The last bone of a robot tongue: it fills the tip of a soft skin and curls it up and down.

Datum: middle of the curl axis; x across, distances forward, in mm.

- Hinge: a lug 3 thick on the neighbouring bone, bored to turn on a 2.5 x 12 steel pin. The pin must be fixed in this part.
- Two tendons, 0.4 thick, arrive at x = ±3.4 from eyelets 7 behind the axis, level with it. One lifts, the other lowers. Each moves about 8 for the full travel, 65° up to 45° down, and pulls with up to 23 N with the tip down, but only 12 N with it raised.
- Each tendon ends in a vented M4 x 6 set screw, which must draw it taut by 2 either way from the front, before the skin goes on.
- Room in the skin: about 42 wide and 10 thick near the axis, closing to a rounded end 17.5 ahead.
- The skin and a hard lick resist with 0.05 N m.
- Five a year, in wet gel.

The skin's inside is a free-form shape, and the part has to fill it without sharp edges. Powder printing in PA12 follows that shape at no extra cost, and nylon holds a pressed pin and a formed thread.

A travel of 8 mm over 110° (1.92 rad) asks for a pulley radius of 4.2 mm. At 0.05 N m the tendon then pulls with 12 N, about half of what is available with the tip down. With the tip raised it is all that is available, with nothing in reserve. The two pulleys stand either side of the lug with 0.3 mm of play each. Their grooves are 1 mm wide, at x = ±3.4, so the tendons run in straight. The pin's seat is reamed to 2.48 mm through both for a press fit.

Ahead of the pulleys, a solid body follows the skin's inside with 0.24 mm of play, so that it slides on. A rib and a tip plate with gaps between them would save about 0.4 g, but their edges, about 50° at the plate's rear corners, could cut the soft skin. The solid body has only its rear edge there, rounded to 0.5 mm. Two 3.5 mm holes run in from the front, in line with the tendons. The M4 screws form their own threads there, which keeps them from working loose. The holes are countersunk, because plain mouths would leave edges of about 70° against the skin.

CAD program (build123d, mm):

```python
"""Tip vertebra. The origin is the middle of the curl axis; forward is -y, and z is up."""

from math import cos, cosh, hypot, log, pi, radians, sin, sqrt, tan, tanh
from build123d import *

CUT = Mode.SUBTRACT
PLAY, LEAD_IN = 0.3, 0.3  # beside printed faces; at the mouths of bores
CORE_T = 7
SKIN_REAR = -71
BEND_Y, MIDDLE_L = -98, 56
CURL_UP = 55
PIN_SEAT = 2.48
CURL_PIN_L = 12
LUG_W = 3
TIP_NECK = 5.6
TENDON_D = 0.4
TENDON_X = 3.4
GROOVE_W = 1
FLANGE_H = 0.4
KNUCKLE_R = 4.2
ADJUSTER_PILOT = 3.5
SKIN_WALL, SKIN_BEND_R, SKIN_TIP, DOME_L, DOME_EDGE = 3, 9, 20.5, 17, 8
SKIN_ROWS = [
    (BEND_Y - MIDDLE_L - SKIN_REAR, 19.5, 6.7, 4.3, 4.5, 2),
    (-73, 20, 7.3, 4.9, 4, 2.4),
    (-62, 21, 8.2, 8, 3.4, SKIN_WALL),
    (-54, 21.5, 7.8, 8.5, 3.4, SKIN_WALL),
    (-44, 22, 6.9, 8.5, 3.6, SKIN_WALL),
    (-24, 23, 6.9, 9.2, 3.6, SKIN_WALL),
    (-12, 23.5, 6.9, 7, 3.6, SKIN_WALL),
    (0, 24, 5.6, 10, 3.6, SKIN_WALL),
    (10, 24, 7.6, 8.2, 3.2, SKIN_WALL),
]
RIBS = 1.08
EDGE_R, MOUTH_SINK = 0.5, 1  # rounded rear edge and countersunk holes, where the soft skin bears
AFT = (0, 1, 0)


def span(a0, a1, b0, b1, radius=0, mode=Mode.ADD):
    """A rectangle from a0 to a1 and b0 to b1 in the open sketch."""
    with Locations(((a0 + a1) / 2, (b0 + b1) / 2)):
        if radius:
            RectangleRounded(abs(a1 - a0), abs(b1 - b0), radius, mode=mode)
        else:
            Rectangle(abs(a1 - a0), abs(b1 - b0), mode=mode)


def bore(mouth, inward, d, depth, lead_in=0):
    """A hole in the open part, from the middle of its mouth."""
    with Locations(Plane(mouth, z_dir=inward)):
        Cylinder(d / 2, depth, align=(Align.CENTER, Align.CENTER, Align.MIN), mode=CUT)
        if lead_in:
            Cone(d / 2 + lead_in, d / 2, lead_in, align=(Align.CENTER, Align.CENTER, Align.MIN), mode=CUT)


TIP_WAY = Rot(-CURL_UP / 2, 0, 0)


def skin_plane(u):
    """The section plane at u from the curl: x across, y toward the upper face. The middle line eases round the curl."""
    y, slope = -u * cos(radians(CURL_UP / 2)), tan(radians(CURL_UP / 2))
    ease = SKIN_BEND_R * slope
    return Plane((0, y, slope * ease * log(2 * cosh(y / ease))), (1, 0, 0), (0, -1, -slope * tanh(y / ease)))


def skin_row(u, depth):
    """Half width, above, below and fullness at u: each row blends into the next, and the dome of the tip closes them."""
    sizes = SKIN_ROWS[0][1:]
    for a, b in zip(SKIN_ROWS, SKIN_ROWS[1:]):
        share = (1 + tanh((2 * u - a[0] - b[0]) / (b[0] - a[0]))) / 2
        sizes = [size + (q - p) * share for size, p, q in zip(sizes, a[1:], b[1:])]
    half, above, below = [size - depth * sizes[4] for size in sizes[:3]]
    wide, thick = [sqrt(tanh(2 * (SKIN_TIP - depth * SKIN_WALL - u) / (dome - depth * SKIN_WALL))) for dome in (DOME_L, DOME_EDGE)]
    return half * wide, above * thick, below * thick, 2 + (sizes[3] - 2) * wide


def skin_section(u, depth, count=24):
    half, above, below, full = skin_row(u, depth)
    points = []
    for k in range(count):
        c, s = sin(2 * pi * k / count), -cos(2 * pi * k / count)
        r = (abs(c) ** full + abs(s) ** full) ** (-1 / full)
        points.append((half * r * c, (above - below) / 2 + (above + below) / 2 * r * s))
    return Face(Wire([Edge.make_spline(points, periodic=True, parameters=list(range(count + 1)))]))


def tip_body(count=20):
    """Fills the tip of the skin. The first sections widen along a quarter circle, which rounds the rear edge."""
    tip = SKIN_TIP - RIBS * SKIN_WALL
    length = tip - TIP_NECK - EDGE_R
    run = sqrt(length * (length + 2 * DOME_L))
    stations = [(TIP_NECK + EDGE_R * (1 - cos(k * pi / 12)), RIBS + EDGE_R * (1 - sin(k * pi / 12)) / SKIN_WALL) for k in range(7)]
    stations += [(tip + DOME_L - hypot(DOME_L, run * (k + 0.3) / (count + 0.3)), RIBS) for k in range(count - 1, -1, -1)]  # closer toward the tip
    sections = [skin_plane(u) * skin_section(u, depth) for u, depth in stations]
    with BuildPart() as body:
        loft(sections)
    return body.part


half, fork, nose = CORE_T / 2, LUG_W / 2 + PLAY, RIBS * SKIN_WALL - SKIN_TIP
with BuildPart() as tip:
    add(TIP_WAY.inverse() * tip_body())
    for side in (-1, 1):  # a pulley for each tendon, and the hole of its adjuster
        with BuildSketch(Plane.YZ.offset(side * fork)):
            span(-TIP_NECK - 1, 0, 0.5 - half, half - 0.5)
            Circle(KNUCKLE_R + FLANGE_H)
        extrude(amount=side * (CURL_PIN_L / 2 - fork))
        with BuildSketch(Plane.YZ.offset(side * TENDON_X)):
            Circle(TIP_NECK + 0.4)
            Circle(KNUCKLE_R - TENDON_D / 2, mode=CUT)
        extrude(amount=GROOVE_W / 2, both=True, mode=CUT)
        bore((side * TENDON_X, nose, 0), AFT, ADJUSTER_PILOT, -TIP_NECK - nose, MOUTH_SINK)
        bore((side * CURL_PIN_L / 2, 0, 0), (-side, 0, 0), PIN_SEAT, CURL_PIN_L / 2, LEAD_IN)

result = tip.part
```
